Please design the plate that closes the front of a gripper's body. Behind it are a motor, a screw and a greased slider. A technician takes it off twice a year with hand tools while the gripper hangs on the arm, and it must go back in the same place.

Heights count from the gripper's mounting face, x from its centre line. The body's flat front runs from z 19.5 to 132.5. It is 53.5 mm wide, flares to 63 mm near z 108 and narrows again toward the top. Four 4 mm pins stand 1.5 mm proud of it, at x ±20, z 110.5 and x ±10, z 125.5. The front is open between x ±17 up to z 92.3, and between x ±12.5 from there to z 121. Two recesses cut the body's +x edge, and the plate carries them on: to x 23.75 from z 21.5 to 51.5, and to x 21 from z 55 to 84.7. Below z 19.5 the base cap stands 4 mm proud of the front, and it stays on when the plate comes off.

Two loose bronze shoes at x ±7 travel between z 103 and 114, with their ends 0.2 mm behind the front face. The plate must keep them in. It may stand up to 6 mm in front of the body, and mass counts. There is no other load. We build 400 a year.

The pin ends are already exactly placed, so they can locate the plate. Four pockets of 4.1 mm, 1.9 mm deep, drop over them, and no extra dowels are needed. But the pockets give only 0.05 mm either way, so with its lower edge at z 19.5, right on the base cap, a plate cut slightly long wouldn't go on. The lower edge therefore lies at z 19.7, which leaves a gap of 0.2 mm: enough for the ±0.1 mm that milling usually holds.

The plate is 4 mm thick, milled from 6061-T6 and anodised. Four M2 screws at x ±20, z 47 and 90.2 hold it. Their heads are sunk 2.2 mm, which puts them below the surface and leaves 1.8 mm under each head.

A pocket of 30 x 72 mm, 2 mm deep, lightens the inside by about 11 g: 2,124 mm² × 2 mm × 0.0027 g/mm³. It ends at z 96, so the plate is still flat and at full height where the shoes run, and keeps them in their bores.

The side and top edges have a 3.5 mm bevel. Two recesses break the +x edge, and a fine scored line with a small mark crosses the face at z 87.3.

The part in FreeCAD (millimetres):

```python
"""Front cover, in its place on the body: y 0 is the body's mid-plane, and the body's front face lies at y -18.5."""

import FreeCAD as App
import Part
from FreeCAD import Vector

BODY_X, BODY_Y, TOP_Z = 26.75, 22.5, 132.5  # half width, half thickness, height
HEAD = [(BODY_X, 98.5, 10), (33, 108, 7.5), (19, TOP_Z, 5)]  # neck, flare and top corner: x, z, radius
BASE_H, BASE_GAP = 19.5, 0.2  # top of the base cap, and the gap above it, so that the pins alone place the plate
COVER_T, BEVEL = 4, 3.5
FRAME_Y = BODY_Y - COVER_T
FACE_SCREWS = [(x, z) for z in (47, 90.2) for x in (-20, 20)]
FACE_SCREW_SINK = 2.2
COVER_POCKET, COVER_POCKET_DEPTH = (-15, 15, 24, 96, 6.5), 2  # lightens the plate from inside
SCORE_Z, SCORE_DEPTH, MARK = 87.3, 0.25, (5.5, 1.4)
RECESSES = [(21, 55, 84.7), (23.75, 21.5, 51.5)]  # floor x, from z, to z
RECESS_Y = 14  # the recesses start 14 from the body's mid-plane and cut right through the plate
LEAD_IN = 0.3
OUTER_ROOT = (20, 110.5)  # x, z
SHORT_SIDE = (-10, 15)  # from an outer pivot to the inner one
INNER_ROOT = (OUTER_ROOT[0] + SHORT_SIDE[0], OUTER_ROOT[1] + SHORT_SIDE[1])
ROOTS = [(side * x, z) for side in (1, -1) for x, z in (OUTER_ROOT, INNER_ROOT)]
PIN_POCKET = (4.1, 1.9)
CAP_SEAT = (2.4, 4)  # clearance hole, counterbore
FRONT = Vector(0, -1, 0)
BACK = Vector(0, 1, 0)


def prism(points, direction):
    """Extrudes the polygon through the points."""
    return Part.Face(Part.makePolygon(points + points[:1])).extrude(direction)


def score_mark():
    radius = MARK[1] / 2
    x = MARK[0] / 2 - radius
    low, high = SCORE_Z - radius, SCORE_Z + radius
    sides = [
        Part.LineSegment(Vector(-x, -BODY_Y, low), Vector(x, -BODY_Y, low)),
        Part.Arc(Vector(x, -BODY_Y, low), Vector(x + radius, -BODY_Y, SCORE_Z), Vector(x, -BODY_Y, high)),
        Part.LineSegment(Vector(x, -BODY_Y, high), Vector(-x, -BODY_Y, high)),
        Part.Arc(Vector(-x, -BODY_Y, high), Vector(-x - radius, -BODY_Y, SCORE_Z), Vector(-x, -BODY_Y, low)),
    ]
    return Part.Face(Part.Wire([side.toShape() for side in sides])).extrude(BACK * (2 * SCORE_DEPTH))


# plate
bottom = BASE_H + BASE_GAP
half = [(BODY_X, bottom)] + [(x, z) for x, z, radius in HEAD]
corners = half + [(-x, z) for x, z in reversed(half)]
cover = prism([Vector(x, -BODY_Y, z) for x, z in corners], BACK * COVER_T)
for x, z, radius in HEAD:
    middles = [Vector(side * x, -BODY_Y + COVER_T / 2, z) for side in (1, -1)]
    edges = [e for e in cover.Edges if any(e.CenterOfMass.distanceToPoint(m) < 1e-3 for m in middles)]
    cover = cover.makeFillet(radius, edges)
rim = [e for e in cover.Edges if e.BoundBox.YMax < -BODY_Y + 1e-3 and e.CenterOfMass.z > bottom + 1e-3]
cover = cover.makeChamfer(BEVEL, rim)

for floor, z0, z1 in RECESSES:
    cover = cover.cut(Part.makeBox(BODY_X + 1 - floor, BODY_Y, z1 - z0, Vector(floor, -RECESS_Y - BODY_Y, z0)))

# score line and its mark
score = [(-BODY_Y, SCORE_Z - SCORE_DEPTH), (SCORE_DEPTH - BODY_Y, SCORE_Z), (-BODY_Y, SCORE_Z + SCORE_DEPTH)]
cover = cover.cut(prism([Vector(-BODY_X, y, z) for y, z in score], Vector(2 * BODY_X, 0, 0)))
cover = cover.cut(score_mark())

# pocket
x0, x1, z0, z1, radius = COVER_POCKET
pocket = Part.makeBox(x1 - x0, COVER_POCKET_DEPTH, z1 - z0, Vector(x0, -FRAME_Y - COVER_POCKET_DEPTH, z0))
pocket = pocket.makeFillet(radius, [e for e in pocket.Edges if abs(e.Length - COVER_POCKET_DEPTH) < 1e-3])
cover = cover.cut(pocket)

# screw holes, from the front
clear, head = CAP_SEAT
for x, z in FACE_SCREWS:
    point = Vector(x, -BODY_Y, z)
    cover = cover.cut(Part.makeCylinder(head / 2, FACE_SCREW_SINK, point, BACK))
    cover = cover.cut(Part.makeCylinder(clear / 2, COVER_T, point, BACK))

# pin pockets, from the back
d, depth = PIN_POCKET
for x, z in ROOTS:
    point = Vector(x, -FRAME_Y, z)
    cover = cover.cut(Part.makeCone(d / 2 + LEAD_IN, d / 2, LEAD_IN, point, FRONT))
    cover = cover.cut(Part.makeCylinder(d / 2, depth, point, FRONT))

result = cover
Part.show(result)
```
